The inner plate of a removable side cover keeps a sprung arm, its slider and a latch in place, and seats the cover on the body. Datum: the body's middle; x outward, y rear, z up.

- Body: recess floor at x 20.3, with 5.2 mm holes at y −8.5, z ±22, and a pocket down to x 18.6 over y 9.2–19.4, z −31.7–41.4.
- Cover: edge at x 22.1; bosses 4.4 mm across end at x 23.5, for 2 mm screws, at (y, z) 7.2, 33; −8.2, ±13; −8.2, −32.
- Arm: inner face x 20.5, y 11–17.5; slides 29 mm and leaves at the upper rear. It leans on a 6 mm acetal disc at y 14.3, z 37, with 60 N inward.
- A 6 mm spring runs along z at x 24.7, y 0.
- Latch hooks pass through at y −12 to 11, within z ±5. From y 2 rearward the catch has wings at x 21.05–22.05, out to z ±7.
- The cover pulls upward on the body with 38 N.
- 100,000 a year.

The plate fits between two other mouldings and must stay flat under the arm's push. Glass-filled PBT is stiff and takes up little moisture, so it keeps its size.

It is a 1.8 mm sheet that drops into the body's recess with 0.15 mm of play all round. Where the arm runs, it steps inward into a tunnel with a 1.5 mm roof, which fills the body's pocket. The arm therefore stays enclosed when the side is off the body. A seat in that roof takes the acetal disc, and a countersunk hole behind it the disc's pin.

Two lugs, 7 mm long with tapered noses, find the body's holes and carry the upward pull. They are cored to avoid sink marks; 19 N on about 15 mm² is 1.3 MPa.

At each screw a cup sinks the head and a collar centres on the cover's boss. A slot lets the hooks through, with ledges beside its rear part for the catch to ride on, and a shallow trough clears the spring.

The model, in CadQuery:

```python
"""Left plate. Drawn as the right one, with x outward, and mirrored at the end, so that it lies at negative x."""

import math
import cadquery as cq

BODY_W, BODY_D, BODY_H = 65, 51.6, 110
MID = BODY_H / 2
FULL_X, FULL_Y, FULL_Z = 3.7, 2.6, 4.6  # how full the pebble is along each axis; 2 would be an ellipsoid
SEAM_X, SEAM_GAP = 22, 0.2
RIM_X, COVER_X = SEAM_X - SEAM_GAP / 2, SEAM_X + SEAM_GAP / 2
DRAFT = 0.6
PLAY = 0.2  # between sliding mouldings
RECESS_X = 20.3
RECESS_RIM = 1.6
SLIP = 0.1  # of fittings that are shut in
CLEAR_D = 2.2
BOSS_D = 4.4
RELEASE_TRAVEL = 1.8
HOOK_Y = (-10.8, -9)
HOOK_W = 10
HOOK_BARB = 1.3
REAR_HOOK_Y = (7.3, 9)
WING_X = (21.05, 22.05)
WING_Y = 2
WING_W = 14
LUGS, LUG_D, LUG_L, LUG_NOSE = [(-8.5, s * 22) for s in (-1, 1)], 5, 7, 2  # y, z; they are home in their holes before a latch hook's ramp meets the body's wall
TUNNEL_X = (18.6, 20.1)
TUNNEL_Y = (9.2, 19.4)
TUNNEL_Z = (-31.7, 41.4)
TUNNEL_R = 2
PLATE_SCREWS = [(7.2, 33), (-8.2, 13), (-8.2, -13), (-8.2, -32)]  # y, z; one beside the arm's exit, two flank the catch
CUP_D, CUP_X = 6.6, (22.3, 23.5, 24.3)  # seat of the head, top of the boss, end of the collar
SPRING_X, SPRING_Y, SPRING_Z, SPRING_WAY = 24.7, 0, (-33.4, 37.6), 6.6
GUIDE_ROD_HEAD = 1
GLIDE_AT, GLIDE_D, GLIDE_X, GLIDE_PIN = (14.3, 37), 6, (19.6, 20.42), 2  # the acetal pad that the arm leans on at its exit
STAKE_DEPTH = 0.6  # the countersink for the head of its pin
BUFFER = (6, 6, 4)
BUFFER_GIVE = 3
SHANK_Y = (11, 17.5)
KNEE_Z = (27.5, 25.5)
TONGUE_Z = (-24, -2)
NOTCH_Y = SHANK_Y[0] - 0.3
BUFFER_Z = TONGUE_Z[0] - BUFFER[1]


def around(middle, size):
    return middle - size / 2, middle + size / 2


def rib(tip, root, y, z, draft=DRAFT):
    """A rib, pad or pocket along x that spans y and z at its tip and widens by the draft toward its root."""
    width, height = y[1] - y[0], z[1] - z[0]
    grow = 2 * abs(root - tip) * math.tan(math.radians(draft))
    return (
        cq.Workplane("YZ", origin=(tip, sum(y) / 2, sum(z) / 2))
        .rect(width, height)
        .workplane(offset=root - tip)
        .rect(width + grow, height + grow)
        .loft(ruled=True)
    )


def peg(tip, root, centre, d, draft=DRAFT):
    """A round peg, boss or hole along x, d across at its tip, that widens by the draft toward its root."""
    length = abs(root - tip)
    start, way = cq.Vector(tip, *centre), cq.Vector(math.copysign(1, root - tip), 0, 0)
    if draft:
        base = d / 2 + length * math.tan(math.radians(draft))
        solid = cq.Solid.makeCone(d / 2, base, length, start, way)
    else:
        solid = cq.Solid.makeCylinder(d / 2, length, start, way)
    return cq.Workplane(obj=solid)


def share_at(x, inset=0):
    """How large the section at x is, as a share of the side outline."""
    return (1 - abs(x / (BODY_W / 2 - inset)) ** FULL_X) ** (1 / FULL_X)


def side_points(inset, count=40):
    """Evenly spaced points (y, z) round the body's side outline, from the rear."""
    power = lambda value, full: math.copysign(abs(value) ** (2 / full), value)
    turns = [k * math.pi / 400 for k in range(801)]
    fine = [cq.Vector((BODY_D / 2 - inset) * power(math.cos(t), FULL_Y), (MID - inset) * power(math.sin(t), FULL_Z)) for t in turns]
    run = [0]
    for a, b in zip(fine, fine[1:]):
        run.append(run[-1] + (b - a).Length)
    points = []
    for k in range(count):
        s = run[-1] * k / count
        i = sum(r <= s for r in run) - 1
        points.append(fine[i] + (fine[i + 1] - fine[i]) * ((s - run[i]) / (run[i + 1] - run[i])))
    return points


def recess(x0, x1, play=0):
    """The outline of the recess in the right side of the body."""
    share = share_at(RIM_X, RECESS_RIM)
    points = [(p.x * share, p.y * share) for p in side_points(RECESS_RIM + play)]
    return cq.Workplane("YZ", origin=(x0, 0, 0)).spline(points, periodic=True, makeWire=True).extrude(x1 - x0)


def tunnel(x1, play=0):
    """The outline of the right plate's tunnel, or of its pocket in the rear shell."""
    outline = (
        cq.Sketch()
        .rect(TUNNEL_Y[1] - TUNNEL_Y[0] - 2 * play, TUNNEL_Z[1] - TUNNEL_Z[0] - 2 * play)
        .vertices()
        .fillet(TUNNEL_R - play)
        .reset()
    )
    return (
        cq.Workplane("YZ", origin=(TUNNEL_X[0], sum(TUNNEL_Y) / 2, sum(TUNNEL_Z) / 2))
        .placeSketch(outline)
        .extrude(x1 - TUNNEL_X[0], taper=-1)
    )


def make_right_plate():
    """It shuts in catch, spring, slider and arm, also when the side is off the body."""
    (floor, roof), tip, end = TUNNEL_X, RECESS_X - LUG_L, REAR_HOOK_Y[1] + RELEASE_TRAVEL + PLAY
    plate = recess(RECESS_X, COVER_X, 0.15).union(tunnel(RECESS_X, 0.15))
    for y, z in ((SHANK_Y[1] + 0.3, BUFFER_Z), (BODY_D, KNEE_Z[1] - 5)):  # the arm's way
        plate = plate.cut(rib(roof, COVER_X, (NOTCH_Y, y), (z, BODY_H), 0))
    plate = (
        plate
        # the catch's way, with ledges for its wings
        .cut(rib(floor, COVER_X, (HOOK_Y[0] - HOOK_BARB - 0.3, end), around(0, HOOK_W + 0.6)))
        .cut(rib(WING_X[0] - 0.05, COVER_X, (WING_Y - PLAY, end), around(0, WING_W + 0.6), 0))
        # the spring's trough
        .cut(rib(SPRING_X - SPRING_WAY / 2, COVER_X, around(SPRING_Y, 2.8), (SPRING_Z[0] - BUFFER_GIVE, SPRING_Z[1] + GUIDE_ROD_HEAD), 45))
        .cut(peg(GLIDE_X[0], roof, GLIDE_AT, GLIDE_D + SLIP, 5))
        .cut(peg(floor, roof, GLIDE_AT, GLIDE_PIN + SLIP, 0))
        .cut(peg(floor + STAKE_DEPTH, floor, GLIDE_AT, GLIDE_PIN + SLIP, 45))
    )
    for at in LUGS:
        plate = (
            plate.union(peg(tip + LUG_NOSE, RECESS_X, at, LUG_D - 0.1))
            .union(peg(tip + LUG_NOSE, tip, at, LUG_D - 0.1, -30))
            .cut(peg(tip + LUG_NOSE, COVER_X, at, 2.2, 1))
        )
    for at in PLATE_SCREWS:  # cups that sink the heads and centre on the cover's bosses
        plate = (
            plate.union(peg(CUP_X[2], COVER_X, at, CUP_D, 1))
            .cut(peg(CUP_X[0], floor, at, BOSS_D, 1))
            .cut(peg(CUP_X[1], CUP_X[2], at, BOSS_D + 0.1, 5))
            .cut(peg(RECESS_X, CUP_X[2], at, CLEAR_D, 0))
        )
    return plate


piece = make_right_plate()

result = piece.mirror("YZ")
```
